A hoist-hung sand core gripper needs its cross member, 40 a year, hung at mid-length with 240 N at each end. From the midpoint between its two arm pivots, these lie at ±270 mm: 10 mm pins running front to back, with 10.03 mm seats to press into the front cheeks, each in an arm 20 mm square and 22 mm over its 18 mm bush flanges, which must stop upright against 27 N m, swing its foot outward by 32 degrees and stop by 35. It also takes a hanger welded on at the middle, with 10 mm legs at 45 mm centres front to back; two locating cones at ±175 mm, with shoulders 15 mm below the pivots, 14 mm spigots 5 mm long and M8 threads; a valve plate welded to the front; and nameplates with M3 screws at -236, -128, 118 and 226 mm.

The hanger's legs leave 35 mm between them, so I take bright flat bar of 35 × 25 mm in S235, sawn to 562 mm. At the middle, 240 N × 270 mm and the arm's 27 N m add up to 92 N m; over 3,646 mm³ that is 25 MPa.

Each end is milled into a fork with a 22.5 mm slot, which leaves 0.5 mm of end play and two 6.25 mm cheeks. The upright arm stops on a land 4 mm high, 11 to 15 mm below the pivot, where 27 N m makes at most 2.5 kN. Above it the root stands back 2.5 mm. Without that, the slot's 3 mm corners would reach under the bush flanges. A 35 degree slope forms the outer stop. The pin holes are reamed to 10 H7, so that the pins press into the front cheeks and slide through the rear ones.

The cones sit in 14 mm bores from below, with their screw heads sunk from above. The nameplate threads are blind.

CAD program (build123d, mm):

```python
"""Beam. The origin is its middle, 2.5 mm below the midpoint between the arm pivots; z points up and the front looks to -y."""

from math import cos, radians, sin, tan
from build123d import *

PIVOT_X = 270
OPEN_STOP = 35  # the beam stops an arm that runs ahead of the other
LEAD_IN = 0.5
TAP_DRILL = {3: 2.5, 4: 3.3, 8: 6.8, 12: 10.2}
BEAM_L, BEAM_H, BEAM_R = 562, 25, 1
BEAM_W = 35
PIVOT_RISE = 2.5  # above the beam's middle
SLOT_W, SLOT_R = 22.5, 3  # the fork at each end: width and corner radius
STOP_LAND = 4  # at the foot of each fork's root; it and the arm's face that meets it are left bare of paint
ROOT_RELIEF = 2.5  # above the land the root stands back, so that the flanges of the bushes lie on flat cheeks
ARM_W = 20
CONE_X = 175
CONE_BORE = 14
CONE_BORE_L = 6
M8_CLEAR = 9
M8_SINK_D = 15
M8_SINK_L = 8.6
PIVOT_D = 10
PLATE_XS, PLATE_PITCH = (-182, 172), 108  # the left plate stands further out, clear of the valve
PLATE_THREAD_L = 6.5
PLATE_HOLE_L = 8.5


def turned(*points, plane=Plane.XY, mode=Mode.ADD):
    """Revolves an outline of (diameter, length) about the plane's normal."""
    with BuildSketch(Plane(plane.origin, plane.x_dir, -plane.y_dir)) as outline:
        with BuildLine():
            Polyline(*[(d / 2, z) for d, z in points], close=True)
        make_face()
    revolve(outline.sketch, Axis(plane.origin, plane.z_dir), mode=mode)


def tapped_hole(d, drill, thread_l, hole_l, plane):
    """A blind thread that runs from the plane against its normal, with the drill's point."""
    point = drill / 2 / tan(radians(70))
    turned((0, 0), (d, 0), (d, -thread_l), (drill, -thread_l), (drill, -hole_l), (0, -hole_l - point), plane=plane, mode=Mode.SUBTRACT)


def fork_root():
    """The root of a beam fork as (inward from the pivot, above the beam's middle): foot, ledge, knee and top.
    The closed arm stands upright on the land between foot and ledge, and the slope stops the arm on opening."""
    foot, wide = ARM_W / 2, radians(OPEN_STOP)
    back = foot + ROOT_RELIEF
    top = (foot + (BEAM_H / 2 - PIVOT_RISE) * sin(wide)) / cos(wide)
    return (foot, -BEAM_H / 2), (back, STOP_LAND - BEAM_H / 2), (back, BEAM_H / 2 - (top - back) / tan(wide)), (top, BEAM_H / 2)


PLATE_HOLES = [x + side * PLATE_PITCH / 2 for x in PLATE_XS for side in (-1, 1)]

(foot, _), (back, ledge), *_ = fork_root()
with BuildPart() as beam:
    with BuildSketch(Plane.YZ):
        RectangleRounded(BEAM_W, BEAM_H, BEAM_R)
    extrude(amount=BEAM_L / 2, both=True)
    # Fork slot: one cut straight down and one along the slope
    for lean, root in ((0, foot), (OPEN_STOP, ARM_W / 2)):
        with BuildSketch(Plane((-PIVOT_X, 0, PIVOT_RISE)).rotated((0, lean, 0))):
            with Locations((root, 0)):
                RectangleRounded(3 * ARM_W, SLOT_W, SLOT_R, align=(Align.MAX, Align.CENTER))
        extrude(amount=2 * BEAM_H, both=True, mode=Mode.SUBTRACT)
    # Relief above the land
    with BuildSketch(Plane.XY.offset(ledge)):
        with Locations((back - PIVOT_X, 0)):
            RectangleRounded(3 * ARM_W, SLOT_W, SLOT_R, align=(Align.MAX, Align.CENTER))
    extrude(amount=BEAM_H, mode=Mode.SUBTRACT)
    with Locations(Plane.XZ.offset(BEAM_W / 2)), Locations((-PIVOT_X, PIVOT_RISE)):
        CounterSinkHole(PIVOT_D / 2, PIVOT_D / 2 + LEAD_IN, counter_sink_angle=90)
    # Cone seat and its sunk screw
    with Locations((-CONE_X, 0, BEAM_H / 2)):
        CounterBoreHole(M8_CLEAR / 2, M8_SINK_D / 2, M8_SINK_L)
    turned((0, 0), (CONE_BORE + 2 * LEAD_IN, 0), (CONE_BORE, LEAD_IN), (CONE_BORE, CONE_BORE_L), (0, CONE_BORE_L),
           plane=Plane((-CONE_X, 0, -BEAM_H / 2), (1, 0, 0), (0, 0, 1)), mode=Mode.SUBTRACT)
    split(bisect_by=Plane.YZ, keep=Keep.BOTTOM)
    mirror(about=Plane.YZ)
    for x in PLATE_HOLES:
        tapped_hole(3, TAP_DRILL[3], PLATE_THREAD_L, PLATE_HOLE_L, Plane((x, -BEAM_W / 2, 0), (1, 0, 0), (0, -1, 0)))

result = beam.part
```
